A diesel's silencer sits under a hood, and its gas must be led out through the rear panel. The silencer ends in a level stub, 37.8 mm in diameter and 25 mm long, with an M6 thread in its underside 12 mm from the root. The stub points to the rear and right, 34.5° from the panel's plane. The silencer moves with the engine, which is slid to the rear in slots until its travel belt is tight; the places of panel and slot below are those with a belt of nominal length. From its root, the panel's outer face is 55 mm to the rear, and the panel's slot runs from 8 to 118 mm to the right, 54 mm high and level with the axis. The pipe must not touch the panel, must end at least 30 mm behind it, and must keep rain out of a standing engine. It is hot, wet and shaken. Quantity: 400 a year.

Heat and rain together rust painted steel quickly, so this is 304 stainless tube, 40 mm outside with a 1.5 mm wall. It only has to be sawn, bored and drilled.

One end is bored to 38 mm for 27 mm, so it slips over the stub and still has 1 mm of wall. A 6.6 mm hole underneath, 12 mm in, takes the screw.

Crossing the panel at 34.5°, a 40 mm pipe fills 40 / sin 34.5° = 71 mm of the slot's 110 mm. It has 7 mm free above and below, but only about 3 mm at the slot's right end. That is 2.66 mm along the panel, and 2.66 × sin 34.5° = 1.5 mm square to the pipe.

This is too little. An engine that stands 2.66 × tan 34.5° = 1.8 mm further forward, as a belt 4 mm short would put it, brings the pipe against the panel. V-belts may come about 1% short; on the 1440 mm travel belt that is 14 mm, which puts the engine 7 mm forward. The panel's designer is therefore asked to carry the slot 15 mm further right, to 133 mm from the root. With the engine 7 mm forward, the pipe then still has (17.66 - 7 / tan 34.5°) × sin 34.5° = 4.2 mm. To the rear, the engine can move 23 mm before the pipe meets the slot's left end.

The pipe is 200 mm long on its axis, which carries the gas about 41 mm clear of the panel at the nearest edge. With the engine 7 mm forward, 40.5 - 7 = 33.5 mm is left, and 30 mm is needed. A pipe 10 mm shorter would leave only 27.9 mm. The outlet is cut 30° off square with the upper side longer, so it forms a small roof over the opening.

The model, in CadQuery:

```python
"""Tail pipe. Z runs along it from the stub's root, and X points up once it is fitted."""

from math import radians, tan
import cadquery as cq

CLEAR = {3: 3.4, 4: 4.5, 5: 5.5, 6: 6.6, 8: 9, 10: 11, 12: 13.5, 16: 17.5}  # clearance holes, ISO 273

EXHAUST_L = 200
EXHAUST_D = 40
EXHAUST_SOCKET = 38

pipe = (
    cq.Workplane("XY")
    .circle(EXHAUST_D / 2)
    .extrude(EXHAUST_L + 20)
    .faces("<Z")
    .workplane()
    .cboreHole(EXHAUST_D - 3, EXHAUST_SOCKET, 27)
)

slant = (
    cq.Workplane("XZ")
    .polyline([
        (-30, EXHAUST_L - 30 * tan(radians(30))),
        (30, EXHAUST_L + 30 * tan(radians(30))),
        (30, EXHAUST_L + 60),
        (-30, EXHAUST_L + 60),
    ])
    .close()
    .extrude(30, both=True)
)

screw_hole = (
    cq.Workplane("YZ", origin=(-EXHAUST_D / 2 - 1, 0, 12))
    .circle(CLEAR[6] / 2)
    .extrude(5)
)

result = pipe.cut(slant).cut(screw_hole)
```
